In a small delivery robot a deck stands over a base plate. Two other mounts hold it in front; this piece holds one rear corner and is used twice.

- Distance from the base plate's top to the deck's underside: 157 mm.
- Base plate 5 mm thick, deck 4 mm. Each has one 6.6 mm hole for an M6 screw, in line on the piece's axis.
- Load: 400 N along the axis in either direction, when somebody shoves the top of the robot.
- A battery cradle's foot lies on the base plate, 12 mm from the axis on one side.
- The deck comes off for repair, so the joint must stand being undone.
- Dry, indoors, out of sight.
- 600 a year.

The job is to keep two plates 157 mm apart and to take an M6 screw at each end. Round bright bar does that with facing, drilling and tapping alone, and its skin needs no further work.

I choose 16 mm aluminium 6061-T6. It leaves 5 mm of wall round the thread, covers the 6.6 mm hole with a broad seat, and stays 4 mm clear of the cradle's foot. Stress does not decide the size: 400 N over the 173 mm² beside the thread is 2.3 MPa.

The threads are 15 mm deep in 19 mm drillings. A 16 mm screw enters 11 mm through the base plate and 12 mm through the deck, so it never bottoms. That is about two diameters, which suits an aluminium thread that is undone for repair. Both rims have a 0.5 mm chamfer, so no burr lifts the seat.

The part in build123d (millimetres):

```python
"""Chassis post."""

import math
from build123d import *

UP = (Align.CENTER, Align.CENTER, Align.MIN)
TAP_DRILL = {3: 2.5, 4: 3.3, 5: 4.2, 6: 5, 10: 8.5}
LEAD = 0.5  # lead-in chamfers
CASTOR_H = 86
PLATE_T = 4
BOTTOM_T = 5
BOTTOM_Z = CASTOR_H
FLOOR = BOTTOM_Z + BOTTOM_T  # top of the bottom plate
DECK_TOP = 252
DECK_Z = DECK_TOP - PLATE_T
POST_D, POST_TAP, POST_DRILL = 16, 15, 19
POST_L = DECK_Z - FLOOR


def tapped_hole(m, tap, drill):
    """A blind tapped hole with its drill's point, down from z = 0."""
    r = TAP_DRILL[m] / 2
    with BuildPart() as hole:
        with BuildSketch(Plane.XZ):
            Polygon((0, 0), (0, -drill - r * math.tan(math.radians(31))), (r, -drill), (r, -tap), (m / 2, -tap), (m / 2, 0), align=None)
        revolve(axis=Axis.Z)
    return hole.part


d = POST_D
length = POST_L
m = 6
tap = POST_TAP
drill = POST_DRILL

with BuildPart() as rod:
    Cylinder(d / 2, length, align=UP)
    chamfer(rod.edges().filter_by(GeomType.CIRCLE), LEAD)
    with Locations(Pos(0, 0, length), Rot(180, 0, 0)):
        add(tapped_hole(m, tap, drill), mode=Mode.SUBTRACT)

result = rod.part
```
